Inside a robot's hand, a short shaft carries a mitre gear at one end and a spur gear of 50 mm pitch diameter at the other, running in oil at up to 5,900 rpm with 16 N·m at peak. From the mitre end, the mitre gear's hub takes 0 to 16 mm, its teeth centred at 1 mm on a 34 mm pitch circle, two 12 x 28 x 8 bearings stand at 16 to 24 and 74 to 82 mm, and the spur gear takes 82 to 103 mm, its teeth centred at 96 mm. Both gears have 12 mm bores with 4 mm keyways; 2,000 a year.

Everything on this shaft has a 12 mm bore, so it needs no steps. A plain bar of one diameter, 103 mm long, can be cut from 13 mm bright stock, turned close to size, chamfered, key-seated and ground. Bright 12 mm bar is never over 12.00 mm, which leaves nothing to grind. The ground size is 12.01 mm, which grips bearings and gears alike. The hubs butt against the inner rings and set the spacing.

Both gears overhang their bearings, and the mitre gear bends the shaft harder. Its tooth force is 16 / 0.017 = 940 N, and the key seat ends 13 mm behind it. Taken there as a 9.5 mm core, the shaft bends at 940 × 13 / 84 = 145 MPa and twists at 95 MPa. 42CrMo4 carries both with room for reversals.

Each end has a seat for a 4 x 4 x 12 key, sunk 2.5 mm. Both seats are on the same side, so one clamping cuts them.

CAD program (CadQuery, mm):

```python
"""Cross shaft."""

import cadquery as cq

LEAD_IN = 0.5
JOURNAL = 0.01  # the grip of a bearing on its k5 journal

# A DIN 6885 key on the +X side of a shaft, sunk by `sunk`
SHAFT, WIDTH, SUNK, LENGTH = 12, 4, 2.5, 12
FLOOR = SHAFT / 2 - SUNK

TRANSFER_END = 21
GEAR_WELL = -90
CARTRIDGE_FLANGE = 8
MITRE_FRONT = 16
CARTRIDGE_TOP = CARTRIDGE_FLANGE - GEAR_WELL
CROSS_LENGTH = CARTRIDGE_TOP + TRANSFER_END - MITRE_FRONT
CROSS_KEYS = [(0, z) for z in (8, CROSS_LENGTH - 8)]


key_seats = (
    cq.Workplane("YZ", origin=(FLOOR, 0, 0))
    .pushPoints(CROSS_KEYS)
    .slot2D(LENGTH, WIDTH, 90)
    .extrude(SUNK + 0.5)
)

shaft = (
    cq.Workplane("XY")
    .circle((SHAFT + JOURNAL) / 2)
    .extrude(CROSS_LENGTH)
    .faces("<Z or >Z")
    .edges()
    .chamfer(LEAD_IN)
    .cut(key_seats)
)

result = shaft
```
